The swinging body of a robot's wrist, held in a fork. Datum: where the swing axis (y) crosses the tool's roll axis (x); mm.

- Left: swing reducer's output, ⌀45, face at y 18; eight M4 threads on ⌀32, opening toward the body.
- Right: a trunnion with a ⌀40 spigot, seated at y −20, held by six M3 on ⌀48.
- Front: roll reducer, pilot ⌀48 and 4 long, seated at x 66, held by ten M3 on ⌀56.
- Inside, in grease: two mitre gears, ⌀21.4, hubs ending 19 from the crossing. The roll shaft goes in from the front with its gear on; its bearings are ⌀26 × 8 at x 22 and ⌀30 × 9 at x 43.
- Fork: a boss at y 22 within radius 38.5 of the swing axis; elsewhere its arms are at ±33.5.
- Load: 10 kg at x 105; peaks 43 N m swing, 17 N m roll.
- 300 a year.

Weight at the end of the arm costs torque at every axis behind it, so the body is A356. It is sand-cast solid, and its rooms are bored.

The gear room is a ⌀40 bore from the right, which the trunnion's spigot closes. It clears the gears' 19 mm hubs and stops at y 14. That leaves a 4 mm wall behind the swing reducer, whose eight screws go in through the same room.

From the front, one line of bores steps down from 48 to 30, 26 and 22 mm. They are cut in one setting, so both bearings and the reducer line up, and the ⌀22 way lets the gear through.

Both flanks are milled flat at ±20 over ⌀84; the left one clears the fork's boss by 2 mm. The nose is ⌀65 and passes the fork's arms with 1 mm each side.

Ribs above and below give the grease ports their thread depth.

The model, in CadQuery:

```python
"""Wrist body."""

import math

import cadquery as cq

DRAFT, STOCK = 1.5, 3  # of sand castings
LEAD = 0.5  # lead-in chamfer
DRILL_POINT = 140


def rib_section(x, width, height, n, slope):
    """The outline across x, from its half width (z) and half height (y). n: 2 an ellipse, 6 nearly square. Both halves lean in by slope."""
    edges = []
    for high in (-height, height):
        lean = slope * height
        turns = [k * math.pi / 400 for k in range(401)]
        rise = [abs(math.sin(t)) ** (2 / n) if 0 < k < 400 else 0 for k, t in enumerate(turns)]
        across = [math.copysign(abs(math.cos(t)) ** (2 / n), math.cos(t)) for t in turns]
        fine = [cq.Vector(x, high * r, (width - lean * r) * a) for a, r in zip(across, rise)]
        run = [0]
        for a, b in zip(fine, fine[1:]):
            run.append(run[-1] + (b - a).Length)
        points = [fine[0]]
        for k in range(1, 12):
            s = run[-1] * k / 12
            i = sum(length <= s for length in run) - 1
            points.append(fine[i] + (fine[i + 1] - fine[i]) * ((s - run[i]) / (run[i + 1] - run[i])))
        points.append(fine[-1])
        ways = [cq.Vector(0, way * high, -lean).normalized() * (run[-1] / 12) for way in (1, -1)]
        edges.append(cq.Edge.makeSpline(points, tangents=ways, parameters=list(range(13)), scale=False))
    return cq.Wire.assembleEdges(edges)


def even(rows):
    """Rows at even steps, on curves that pass through the given ones and never overshoot them."""
    steps = [math.hypot(b[0] - a[0], max(abs(v - u) for u, v in zip(a[1:3], b[1:3]))) for a, b in zip(rows, rows[1:])]
    rates = [[(v - u) / h for u, v in zip(a, b)] for a, b, h in zip(rows, rows[1:], steps)]
    slopes = [rates[0], *([2 * p * q / (p + q) if p * q > 0 else 0 for p, q in zip(a, b)] for a, b in zip(rates, rates[1:])), rates[-1]]
    out, count = [], min(max(round(sum(steps) / 20), 10), 36)
    for i in range(count):
        s, k = i * sum(steps) / (count - 1), 0
        while k < len(steps) - 1 and s > steps[k]:
            s, k = s - steps[k], k + 1
        t, h = s / steps[k], steps[k]
        weights = ((1 + 2 * t) * (1 - t) ** 2, t * t * (3 - 2 * t), t * (1 - t) ** 2 * h, t * t * (t - 1) * h)
        out.append([sum(w * v for w, v in zip(weights, column)) for column in zip(rows[k], rows[k + 1], slopes[k], slopes[k + 1])])
    return out


def body(rows, draft=DRAFT):
    """A smooth solid along x through rows (x, half width, half height, n)."""
    return cq.Solid.makeLoft([rib_section(*row, math.tan(math.radians(draft))) for row in even(rows)])


def tapped_hole(d, depth, drill, drilled):
    """A threaded hole down from the origin, with its tap drill's point."""
    tip = drill / 2 / math.tan(math.radians(DRILL_POINT / 2))
    return (
        cq.Workplane("XZ")
        .polyline([(0, 0), (d / 2, 0), (d / 2, -depth), (drill / 2, -depth), (drill / 2, -drilled), (0, -drilled - tip)])
        .close()
        .revolve(360, (0, 0, 0), (0, 1, 0))
        .val()
    )


WRIST_HALF, WRIST_HUB_R, WRIST_FRONT, WRIST_NOSE_R = 20, 30, 66, 32.5
WRIST_ROWS = [(0, 29, 21, 5), (28, 30, 24, 3.4), (44, 31.5, 29, 2.4),
              *[(x, WRIST_NOSE_R, WRIST_NOSE_R, 2) for x in (60, WRIST_FRONT + STOCK)]]
BEARING_6000, BEARING_6200, DRIVE_BEARINGS, BEARING_FLOAT = (10, 26, 8), (10, 30, 9), (22, 43), 0.4
FLOATING_SEAT_X = DRIVE_BEARINGS[1] - BEARING_FLOAT
WRIST_RIB_W, WRIST_RIB_Z = 20, 33
J5_OUTPUT_D, GEAR_ROOM_D, J6_PILOT_D = 45, 40, 48

# the casting
hub_r, hub_half = WRIST_HUB_R + 0.5, WRIST_HALF + STOCK
hub_end_r = hub_r - hub_half * math.tan(math.radians(DRAFT))
hub = (
    cq.Workplane("XY")
    .polyline([(0, -hub_half), (hub_end_r, -hub_half), (hub_r, 0), (hub_end_r, hub_half), (0, hub_half)])
    .close()
    .revolve(360, (0, 0, 0), (0, 1, 0))
)
rib = (
    cq.Workplane("XZ", origin=((WRIST_FRONT - 18) / 2, 0, 0))
    .sketch()
    .rect(WRIST_FRONT - 10, 2 * WRIST_RIB_Z)
    .vertices()
    .fillet(9)
    .finalize()
    .extrude(WRIST_RIB_W / 2, taper=DRAFT)
    .faces("<Y")
    .edges()
    .fillet(3)
)
rib = rib.union(rib.mirror("XZ"))
wrist = hub.union(cq.Workplane(obj=body(WRIST_ROWS))).union(rib)

# left and right faces
right_face = cq.Workplane("XZ", origin=(0, -WRIST_HALF, 0)).circle(42).extrude(9)
wrist = wrist.cut(right_face).cut(right_face.mirror("XZ"))

# J6 seat
wrist = wrist.cut(cq.Workplane("XY").box(6, 68, 68).translate((WRIST_FRONT + 3, 0, 0)))

# J5 output
r = J5_OUTPUT_D / 2
j5_output = (
    cq.Workplane("XY")
    .polyline([(0, WRIST_HALF), (r + LEAD, WRIST_HALF), (r, WRIST_HALF - LEAD), (r, WRIST_HALF - 2), (0, WRIST_HALF - 2)])
    .close()
    .revolve(360, (0, 0, 0), (0, 1, 0))
)
j5_screws = cq.Workplane("ZX", origin=(0, WRIST_HALF - 2, 0)).polarArray(16, 22.5, 360, 8).circle(4.5 / 2).extrude(-4)
wrist = wrist.cut(j5_output).cut(j5_screws)

# gear room
r = GEAR_ROOM_D / 2
gear_room = (
    cq.Workplane("XY")
    .polyline([(0, -WRIST_HALF), (r + LEAD, -WRIST_HALF), (r, -WRIST_HALF + LEAD), (r, 14), (0, 14)])
    .close()
    .revolve(360, (0, 0, 0), (0, 1, 0))
)
wrist = wrist.cut(gear_room)

# J6 pilot, floating bearing, drive bearing and the mitre gear's way
pilot_r, floating_r, drive_r = J6_PILOT_D / 2, BEARING_6200[1] / 2, BEARING_6000[1] / 2
drive_bore = (
    cq.Workplane("XY")
    .polyline([
        (WRIST_FRONT, 0),
        (WRIST_FRONT, pilot_r + LEAD),
        (WRIST_FRONT - LEAD, pilot_r),
        (WRIST_FRONT - 5, pilot_r),
        (WRIST_FRONT - 5, floating_r + LEAD),
        (WRIST_FRONT - 5 - LEAD, floating_r),
        (FLOATING_SEAT_X, floating_r),
        (FLOATING_SEAT_X, drive_r + LEAD),
        (FLOATING_SEAT_X - LEAD, drive_r),
        (DRIVE_BEARINGS[0], drive_r),
        (DRIVE_BEARINGS[0], 11),
        (DRIVE_BEARINGS[0] - 7, 11),
        (DRIVE_BEARINGS[0] - 7, 0),
    ])
    .close()
    .revolve(360, (0, 0, 0), (1, 0, 0))
)
wrist = wrist.cut(drive_bore)

# Each axis has a notch 6 H8 in both its links; a flat gauge enters the two only at the axis's zero
j5_notch = cq.Workplane("ZX", origin=(0, WRIST_HALF, 0)).center(32, 0).slot2D(16, 6).extrude(-6)
j6_notch = cq.Workplane("YZ", origin=(WRIST_FRONT, 0, 0)).center(-34, 0).slot2D(16, 6).extrude(-6)
wrist = wrist.cut(j5_notch).cut(j6_notch)

# trunnion and J6 case screws
m3 = tapped_hole(3, 7, 2.5, 8)
trunnion_screws = (
    cq.Workplane("XZ", origin=(0, -WRIST_HALF, 0))
    .polarArray(24, 30, 360, 6)
    .eachpoint(lambda loc: m3.moved(loc), True)
)
j6_screws = (
    cq.Workplane("YZ", origin=(WRIST_FRONT, 0, 0))
    .polarArray(28, 18, 360, 10)
    .eachpoint(lambda loc: m3.moved(loc), True)
)
wrist = wrist.cut(trunnion_screws).cut(j6_screws)

# grease ports: drain and nipple
grease_port = (
    cq.Workplane("XY")
    .circle(13 / 2)
    .extrude(2)
    .union(cq.Workplane(obj=tapped_hole(8, 10, 6.8, 20)))
    .translate((12, 0, WRIST_RIB_Z - 2))
)
wrist = wrist.cut(grease_port).cut(grease_port.mirror("XY"))

result = wrist
```
